Design the piece that roofs a pool robot's suction chamber and carries its outer panels. From midway between the wheels at tread level (mm; x across, y rearward, z up) it screws to the tub at x ±134.3, y −80 and 98, z 150. The tub's side walls, 2 mm thick, end under it with their outer faces at x ±141. Panel screws come up through it at (±124, −36, 229), (±70, −133, 183), (±81, −36, 230) and (±68, 18, 230). A filter basket, 228 × 88 with a 4 mm flange all round, hangs in it at y 95, z 148; at each end a clasp, 28 wide, stands out to x ±121. A pump ring, 71.5 across at z 203 and 71 at z 221, rises through it at x 0, y 0; its flange and screw lugs, topping out at z 200, reach x ±47.5 and y ±38.5. The hatch turns on 5 mm pivots at x ±95 to ±104, y 9, z 243, opens 125° and latches at the tail at z 128. An M12 switch stands at y −115.5, z 196; an M12 socket faces forward at y −146, z 171. Gear guards begin at x ±141.5, as drums about y ±98, z 85 that widen from 149 across to 153.6 at x ±170.5. Lifting pulls 120 N upward at y −81. It lives in sun and chlorine; 20,000 a year.

One moulding in ASA, 2.1 mm thick, makes skirt and deck together, so the suction chamber's roof has no joint of its own. The deck is an arc of R 420. Round the pump ring a collar with a flared mouth leaves 0.4 mm, little enough to limit leakage without touching. The basket's flange rests on a land of about 3.4 mm, in a well sunk into the deck.

Panel screws pass up through hollow towers, 14 mm wide at the top, so each is driven from below and none shows. The lifting force acts almost above the front tub screws, which take about 60 N each.

The hatch's pivots drop into open bearings on two upright ribs, and a wall across each rib stops the hatch at 125°. A bar across the tail recess forms the catch. Along the sides a 1.4 mm tongue laps inside the tub's rim and covers the joint.

CAD program (CadQuery, mm):

```python
"""Frame."""

import math
import cadquery as cq


def tan(degrees):
    return math.tan(math.radians(degrees))


def polar(r, degrees):
    return r * math.cos(math.radians(degrees)), r * math.sin(math.radians(degrees))


WALL = 2
WALL_R, ROOT_R = WALL / 2, WALL / 4  # inside corners between walls, and at the roots of ribs and bosses
DRAFT = 1  # walls, degrees
RIB_DRAFT = 0.65  # ribs, bosses, bores and seats
GAP = 0.4  # between neighbouring mouldings
TIGHT_GAP = 0.1  # between tub and frame, which shut in the pump's suction
BOSS_D, PILOT_D, CLEAR_D = 7, 2.8, 3.9  # for 3.5 mm thread-forming screws
TOWER_D, TOWER_DRAFT, TOWER_CUP = 14, 1.2, 1.5  # hollow screw towers
SIDES = (-1, 1)
MODULE = 2
PINION_TEETH = 28
WHEEL_TEETH = 70
TYRE_R = 85
AXLE_Z = TYRE_R
AXLE_Y = MODULE * (PINION_TEETH + WHEEL_TEETH) / 2
GUARD_X = 141.5
GUARD_R = 74.5
FLOOR_Z, TUB_X, BROW_Z, BROW_X, BROW_CORNER = 12, 138, 122, 170, 28
FLUTE_X = 134.3
FLUTE_Z = 150
TOP_SCREWS = [(s * FLUTE_X, y) for s in SIDES for y in (-80, AXLE_Y)]
DECK_Z, DECK_R, RIM_H, FRAME_T = 186, 420, 6.5, 2.1
FRAME_ROWS = [(84, (175, 171, 1.0, 0)), (120, (172, 168.5, 0.98, 0)), (150, (166, 165.6, 0.835, 0)), (190, (165.2, 164.8, 0.825, 0))]
HINGE_Y = 9
HINGE_Z = 243
PIVOT_D = 5
HATCH_SWING = 125
SADDLE_X = 101
SADDLE_T = 2.8
SADDLE_FROM = -50
ARM_X = 105.4
ARM_L = 38
ARM_DROP = 3
ARM_TIP_R = 2.5
STOP_Y = HINGE_Y + polar(ARM_L, HATCH_SWING + 180)[0] + polar(ARM_DROP, HATCH_SWING - 90)[0] + ARM_TIP_R
STOP_Z = HINGE_Z + polar(ARM_L, HATCH_SWING + 180)[1] + polar(ARM_DROP, HATCH_SWING - 90)[1]
BUTTON_Y = -115.5
SWITCH_Z = 196
BRIDGE_X = 20
NOSE_Z = 171
NOSE_LUG_Y = -146
NOSE_LUG_Z = 185
PANEL_HOLE_D = 12.3
TAB_TOP, TAB_TIP, RECESS_FOOT = (53, 165.25, 154.5), (36, 168, 117), (26, 98)  # half width, y, z; the foot has no y, and only its z is used
TAB_T = 2
CATCH_Z = 128
CHANNEL_X = 25
CHANNEL_Y = 154
TAB_LEAN = (TAB_TIP[1] - TAB_TOP[1]) / (TAB_TOP[2] - TAB_TIP[2])
CATCH_Y = TAB_TOP[1] + TAB_LEAN * (TAB_TOP[2] - CATCH_Z) - TAB_T - GAP
HOOD_X, HOOD_Y, HOOD_Z, HOOD_CORNER, HOOD_COLLAR_Z, TONGUE_T, TONGUE_H = 52.2, 41.5, 202.8, 14, 210, 1.4, 4  # the deck is the suction chamber's roof
FLOAT_X = 102.5
FLOAT_Y = -36
FLOAT_TOWERS = 43
COVER_SCREWS = [(s * x, y, z) for s in SIDES for x, y, z in ((FLOAT_X + FLOAT_TOWERS / 2, FLOAT_Y, 229), (70, -133, 183))]
CONSOLE_SCREWS = [(s * x, y, 230) for s in SIDES for x, y in ((FLOAT_X - FLOAT_TOWERS / 2, FLOAT_Y), (68, 18))]
PROPELLER_R = 32.5
BASKET_SEAT = (148, 114, 51, 139)
BASKET_CORNER = 12
BASKET_FLANGE = 4
WELL_PLAY = 0.5
WELL_DRAFT = 1.5
CLASP_W = 28
CLASP_TAB = 6.5
CLASP_X = BASKET_SEAT[1] + 0.5
BASKET_Y = (BASKET_SEAT[2] + BASKET_SEAT[3]) / 2


def rectangle(x0, x1, y0, y1, z, r=0):
    """The outline of a rectangle at the height z; r rounds its corners."""
    face = cq.Face.makeFromWires(cq.Wire.makePolygon([(x0, y0, 0), (x1, y0, 0), (x1, y1, 0), (x0, y1, 0)], close=True))
    if r:
        face = face.fillet2D(r, face.Vertices())
    return face.outerWire().moved(cq.Location((0, 0, z)))


def slab(x0, x1, y0, y1, z0, z1, r=0, draft=RIB_DRAFT):
    """A block that has these sizes at z0 and narrows toward z1 by its draft."""
    d = abs(z1 - z0) * tan(draft)
    return cq.Workplane(obj=cq.Solid.makeLoft([rectangle(x0, x1, y0, y1, z0, r), rectangle(x0 + d, x1 - d, y0 + d, y1 - d, z1, r and r - d)], True))


def turned(*points):
    """The solid of revolution of a profile (r, z) about z."""
    return cq.Workplane("XZ").polyline(list(points)).close().revolve(360, (0, 0, 0), (0, 1, 0))


def post(d, z0, z1, draft=RIB_DRAFT):
    """A round boss or core pin that has the diameter d at z0 and narrows toward z1."""
    return turned((0, z0), (d / 2, z0), (d / 2 - abs(z1 - z0) * tan(draft), z1), (0, z1))


def bore(d, z0, z1):
    return post(d, z0, z1, 0)


def pilot(d, z0, z1):
    """The hole for a thread-forming screw that enters at z0."""
    return post(d + 0.1, z0, z1)


def across(y, z, r, x0=-300, x1=300):
    """A cylinder along x."""
    return cq.Workplane(cq.Plane(origin=(x0, y, z), xDir=(0, 0, -1), normal=(1, 0, 0))).circle(r).extrude(x1 - x0)


def sharp_edges(body, where=lambda p: True, inside=True):
    """Selects the body's sharp inside corners, or its outside ones, whose middles pass the test."""
    uses, found = {}, []
    for face in body.val().Faces():
        for edge in face.Edges():
            uses.setdefault(edge.hashCode(), []).append((face, edge))
    for pair in uses.values():
        face, edge = pair[0]
        if len(pair) == 2 and where(middle := edge.positionAt(0.5)):
            first, second = (f.normalAt(middle) for f, _ in pair)
            if math.degrees(first.getAngle(second)) > 40:
                # at an inside corner, the second face's normal points along the first face
                along = (second - first * first.dot(second)).normalized()
                probe = middle + along * 0.01
                if (face.distance(cq.Vertex.makeVertex(probe.x, probe.y, probe.z)) < 0.005) == inside:
                    found.append(edge)
    return body.newObject(found)


def under(apex, radius, inset=0):
    """All that lies below an arc along the robot, or below the one that lies inset below it."""
    return across(0, apex - radius, radius - inset)


def plan(outline, inset=0):
    """Points round a smooth outline, from its +x side."""
    a, b, k, y0 = outline[0] - inset, outline[1] - inset, *outline[2:]
    poles = [(a, 0), (a, k * b), (k * a, b), (0, b), (-k * a, b), (-a, k * b)]
    poles += [(-x, -y) for x, y in poles]
    points = []
    for i in range(36):
        t = i % 3 / 3
        weights = ((1 - t) ** 3, 3 * t**3 - 6 * t * t + 4, -3 * t**3 + 3 * t * t + 3 * t + 1, t**3)
        points.append(sum((cq.Vector(*poles[(i // 3 + j - 1) % 12]) * (w / 6) for j, w in enumerate(weights)), cq.Vector(0, y0)))
    return points


def lift(points, z):
    """The points raised to a height."""
    return [cq.Vector(p.x, p.y, z) for p in points]


def ring(points):
    """A smooth closed curve through the points, in four quarters."""
    count = len(points)
    way = lambda i: ((points[(i + 1) % count] - points[i - 1]) * 8 - points[(i + 2) % count] + points[i - 2]) * (1 / 12)
    quarter = count // 4
    return cq.Wire.assembleEdges(
        [
            cq.Edge.makeSpline(
                [points[(i + k) % count] for k in range(quarter + 1)],
                tangents=[way(i), way(i + quarter - count)],
                parameters=[float(k) for k in range(quarter + 1)],
                scale=False,
            )
            for i in range(0, count, quarter)
        ]
    )


def roof_bosses(body, screws, apex, radius):
    """Adds screw bosses that hang from an arched top."""
    for x, y, z in screws:
        body = body.union(post(BOSS_D, z, apex, -RIB_DRAFT).translate((x, y, 0)).intersect(under(apex, radius, WALL / 2)))
        body = body.cut(pilot(PILOT_D, z, apex).translate((x, y, 0)).intersect(under(apex, radius, WALL + 0.4)))
    return body


def rib(outline, x0, x1, top, draft):
    """A rib with this outline (y, z) that lies between x0 and x1 at the height top; below, a positive draft thins it and a negative one thickens it."""
    block = cq.Workplane("YZ", origin=(x0 - 2, 0, 0)).polyline(outline).close().extrude(x1 - x0 + 4)
    return block.intersect(slab(x0, x1, -200, 200, top, min(p[1] for p in outline) - 1, draft=draft))


def tab_y(z):
    """The outer face of the hatch's tab."""
    return TAB_TOP[1] + TAB_LEAN * (TAB_TOP[2] - z)


def frame_loft(inset):
    return cq.Workplane(obj=cq.Solid.makeLoft([ring(lift(plan(outline, inset), z)) for z, outline in FRAME_ROWS], True))


def frame_body(inset):
    """Skirt and deck as a solid. From the inner face on, the corner between them is round."""
    body = frame_loft(inset).intersect(under(DECK_Z, DECK_R, inset))
    return sharp_edges(body, lambda p: p.z > BROW_Z, inside=False).fillet(WALL_R) if inset >= FRAME_T else body


def tail_recess(grow):
    """Room for the hatch's tab, and the finger pocket below it."""
    slope = (TAB_TOP[0] - TAB_TIP[0]) / (TAB_TOP[2] - TAB_TIP[2])
    half = lambda z: TAB_TIP[0] + 1 + slope * (z - TAB_TIP[2]) + 1.1 * grow
    low = RECESS_FOOT[1] - grow
    outline = cq.Workplane("XZ").polyline([(-half(170), 170), (-half(low), low), (half(low), low), (half(170), 170)]).close().extrude(-200)
    behind = (
        cq.Workplane("YZ", origin=(-80, 0, 0))
        .polyline([(tab_y(z) + d, z) for z, d in ((90, -TAB_T - GAP - grow), (90, 20), (175, 20), (175, -TAB_T - GAP - grow))])
        .close()
        .extrude(160)
    )
    return outline.intersect(behind).union(slab(-CHANNEL_X - grow, CHANNEL_X + grow, CHANNEL_Y - grow, 185, low + 2, 170, 3 + grow, -DRAFT))


def basket_outline(grow, z0, z1, draft):
    """The basket's plan at its seat, larger by grow at z0."""
    _, half, front, rear = BASKET_SEAT
    return slab(-half - grow, half + grow, front - grow, rear + grow, z0, z1, BASKET_CORNER + grow, draft)


def basket_well(grow):
    """The basket hangs by its flange on this well's floor; a pocket at each end takes a clasp"""
    floor, x, y = BASKET_SEAT[0] - grow, CLASP_X + CLASP_TAB + 2 + grow, CLASP_W / 2 + 2 + grow
    well = basket_outline(BASKET_FLANGE + WELL_PLAY + grow, floor, DECK_Z + 1, -WELL_DRAFT)
    return well.union(slab(-x, x, BASKET_Y - y, BASKET_Y + y, floor, DECK_Z + 1, 2 + grow, -WELL_DRAFT))


def hood_collar(grow):
    """Closes round the guide ring, with a flared mouth to find it"""
    r = PROPELLER_R + 1 + WALL + GAP + grow
    return [(r + 1.4, HOOD_Z - FRAME_T), (r + 0.25, HOOD_Z + 0.5), (r + 0.15, HOOD_COLLAR_Z)]


def frame_form(inset):
    """The frame as a solid, or the room inside it."""
    form = frame_body(inset)
    for x, y, z in COVER_SCREWS + CONSOLE_SCREWS:
        form = form.union(post(TOWER_D - 2 * inset, z + TOWER_CUP - inset * (1 + TOWER_CUP / FRAME_T), 152, -TOWER_DRAFT).translate((x, y, 0)))
    form = form.union(slab(inset - BRIDGE_X, BRIDGE_X - inset, BUTTON_Y - 13 + inset, BUTTON_Y + 13 - inset, SWITCH_Z - inset, 155, draft=-DRAFT))  # housings of switch and socket
    nose = slab(inset + 1 - BRIDGE_X, BRIDGE_X - 1 - inset, NOSE_LUG_Y - 5, BUTTON_Y, NOSE_LUG_Z - inset, 150, draft=-DRAFT)
    behind = cq.Workplane("XY", origin=(0, NOSE_LUG_Y + inset, 140)).box(100, 100, 100, centered=(True, False, False))
    return (
        form.union(nose.intersect(behind))
        .union(slab(inset - HOOD_X, HOOD_X - inset, inset - HOOD_Y, HOOD_Y - inset, HOOD_Z - inset, 170, HOOD_CORNER - inset, -DRAFT))
        .cut(tail_recess(inset))
        .cut(basket_well(inset))
    )


def frame_trim():
    """What is cut from the frame's skirt: below brow and tail, round the guards and along the sides."""
    trim = (
        cq.Workplane("YZ")
        .polyline([(-250, 0), (250, 0), (250, AXLE_Z + TIGHT_GAP), (0, AXLE_Z + TIGHT_GAP), (0, BROW_Z), (-250, BROW_Z)])
        .close()
        .extrude(250, both=True)
    )
    width = 250 - GUARD_X + GAP
    for x in (GUARD_X - GAP, -250):
        side = cq.Workplane("YZ", origin=(x, 0, 0))
        flank = side.polyline([(-146, 50), (146, 50), (146, 100), (134, 200), (-134, 200), (-146, 100)]).close().extrude(width)
        flank = flank.intersect(under(DECK_Z, DECK_R, RIM_H))
        arches = cq.Workplane("YZ", origin=(x, 0, 0)).pushPoints([(-AXLE_Y, AXLE_Z), (AXLE_Y, AXLE_Z)]).circle(GUARD_R + 2.5).extrude(width)
        rear = (
            cq.Workplane("YZ", origin=(x, 0, 0))
            .polyline([(AXLE_Y, 50), (250, 50), (250, BROW_Z - WALL), (AXLE_Y, BROW_Z - WALL)])
            .close()
            .extrude(width)
        )  # the rear arch ends blunt, not in a feather edge
        trim = trim.union(flank.union(arches).union(rear))
    top = BROW_Z + BROW_CORNER + 0.5  # the brow's ends sweep up into the guards
    brow = (
        cq.Workplane("XZ", origin=(0, -AXLE_Y, 0))
        .polyline([(-250, 0), (-250, top), (-BROW_X, top), (-BROW_X, BROW_Z), (BROW_X, BROW_Z), (BROW_X, top), (250, top), (250, 0)])
        .close()
        .extrude(100)
        .edges("|Y")
        .edges(cq.selectors.BoxSelector((-BROW_X - 1, -300, BROW_Z - 1), (BROW_X + 1, 0, BROW_Z + 1)))
        .fillet(BROW_CORNER)
    )
    return trim.union(brow)


def tongue(s):
    """Laps the inside of the tub's rim"""
    x = wall_x(DECK_Z, WALL) - TIGHT_GAP - 0.5
    strip = slab(*sorted((s * x, s * (x - TONGUE_T))), -160, 160, DECK_Z, 140, draft=0.2)
    return strip.intersect(under(DECK_Z, DECK_R, WALL / 2)).intersect(frame_loft(FRAME_T / 2)).cut(under(DECK_Z, DECK_R, FRAME_T + TONGUE_H))


def hinge_post(s):
    """A rib with the hatch's bearing in its top, and across its end the wall that stops the hatch's arm"""
    top, foot, crest = HINGE_Z + 2, DECK_Z - 5, STOP_Z + 5
    outline = [(SADDLE_FROM, foot), (SADDLE_FROM + 0.2, DECK_Z), (HINGE_Y - 9, top - 6), (HINGE_Y - 8, top), (HINGE_Y + 7, top), (STOP_Y + 1, crest), (STOP_Y + 1, foot)]
    saddle = rib(outline, *sorted((s * SADDLE_X, s * (SADDLE_X + SADDLE_T))), top, -RIB_DRAFT)
    seat = (
        cq.Workplane("YZ", origin=(-120, 0, 0))
        .polyline([(HINGE_Y, HINGE_Z - 9), (HINGE_Y + 20, top + 9), (HINGE_Y - 20, top + 9)])
        .close()
        .extrude(240)
        .intersect(slab(-120, 120, HINGE_Y - (PIVOT_D + GAP) / 2, HINGE_Y + (PIVOT_D + GAP) / 2, HINGE_Z, top + 1, draft=-5))
    )
    lean = (crest - STOP_Z) * tan(RIB_DRAFT)
    wall = slab(-150, 150, STOP_Y + lean, STOP_Y + WALL, crest, foot, draft=-RIB_DRAFT)
    gable = (
        cq.Workplane("XZ")
        .polyline([(s * x, z) for x, z in ((58, foot), (58.2, DECK_Z + 2), (SADDLE_X - 3, crest), (ARM_X + 7, crest), (TUB_X, DECK_Z + 8), (TUB_X + 0.3, foot))])
        .close()
        .extrude(-60)
    )
    whole = (
        saddle.cut(seat)
        .cut(across(HINGE_Y, HINGE_Z - 0.05, (PIVOT_D + GAP) / 2))
        .union(wall.intersect(gable))
        .cut(under(DECK_Z, DECK_R, WALL / 2))
    )
    return sharp_edges(whole, lambda p: p.z < STOP_Z).fillet(ROOT_R)


def make_frame():
    walls = lambda p: abs(p.y) < CHANNEL_Y - 5 and (p.z < STOP_Z or abs(abs(p.x) - SADDLE_X) > TOWER_D / 2)  # all but the tail and the hatch's bearings
    posts = hinge_post(-1).union(hinge_post(1))
    at_posts = lambda p: DECK_Z - 15 < p.z < DECK_Z + 1 and posts.val().distance(cq.Vertex.makeVertex(p.x, p.y, p.z)) < 0.01
    frame = frame_form(0).cut(frame_form(FRAME_T)).cut(frame_trim()).union(posts)
    frame = sharp_edges(frame, at_posts).fillet(ROOT_R).clean()
    frame = sharp_edges(frame, lambda p: walls(p) and p.z > BASKET_SEAT[0] + 1).fillet(WALL_R).clean()
    for s in SIDES:
        frame = frame.union(tongue(s))
    frame = (
        frame.cut(basket_outline(WELL_PLAY, BASKET_SEAT[0] - FRAME_T, BASKET_SEAT[0], -2 * WELL_DRAFT))
        .union(turned(*hood_collar(0), *hood_collar(WALL)[::-1]))
        .cut(turned((0, HOOD_Z - FRAME_T), *hood_collar(0), (0, HOOD_COLLAR_Z)))
    )
    frame = sharp_edges(frame, walls).fillet(ROOT_R).clean()
    frame = sharp_edges(frame, lambda p: 0 < p.y < TAB_TOP[1] and abs(p.x) < TAB_TIP[0] + 6).fillet(ROOT_R).clean()
    for x, y, z in COVER_SCREWS + CONSOLE_SCREWS:
        frame = frame.cut(post(BOSS_D + GAP, 0, TOWER_CUP, -12).translate((x, y, z))).cut(bore(CLEAR_D, 0, -WALL - 1).translate((x, y, z)))
    frame = roof_bosses(frame, [(x, y, FLUTE_Z) for x, y in TOP_SCREWS], DECK_Z, DECK_R)
    frame = frame.cut(bore(PANEL_HOLE_D, SWITCH_Z - WALL - 1, SWITCH_Z).translate((0, BUTTON_Y, 0)))
    frame = frame.cut(bore(2.5, SWITCH_Z - WALL - 1, SWITCH_Z).translate((BRIDGE_X - 6, BUTTON_Y, 0)))  # air vent
    frame = frame.cut(cq.Workplane("XZ", origin=(0, NOSE_LUG_Y - 1, NOSE_Z)).circle(PANEL_HOLE_D / 2).extrude(-5))
    catch_bar = (
        cq.Workplane("YZ")
        .polyline([(CATCH_Y - 3.5, CATCH_Z), (CATCH_Y, CATCH_Z), (CATCH_Y - 0.2, CATCH_Z + 2.5), (CATCH_Y - 2, CATCH_Z + 5), (CATCH_Y - 3.4, CATCH_Z + 5)])
        .close()
        .extrude(CHANNEL_X + 1.5, both=True)
    )
    return frame.union(catch_bar)


def wall_x(z, inset=0):
    return TUB_X - inset + (z - FLOOR_Z) * tan(DRAFT)


result = make_frame()
```
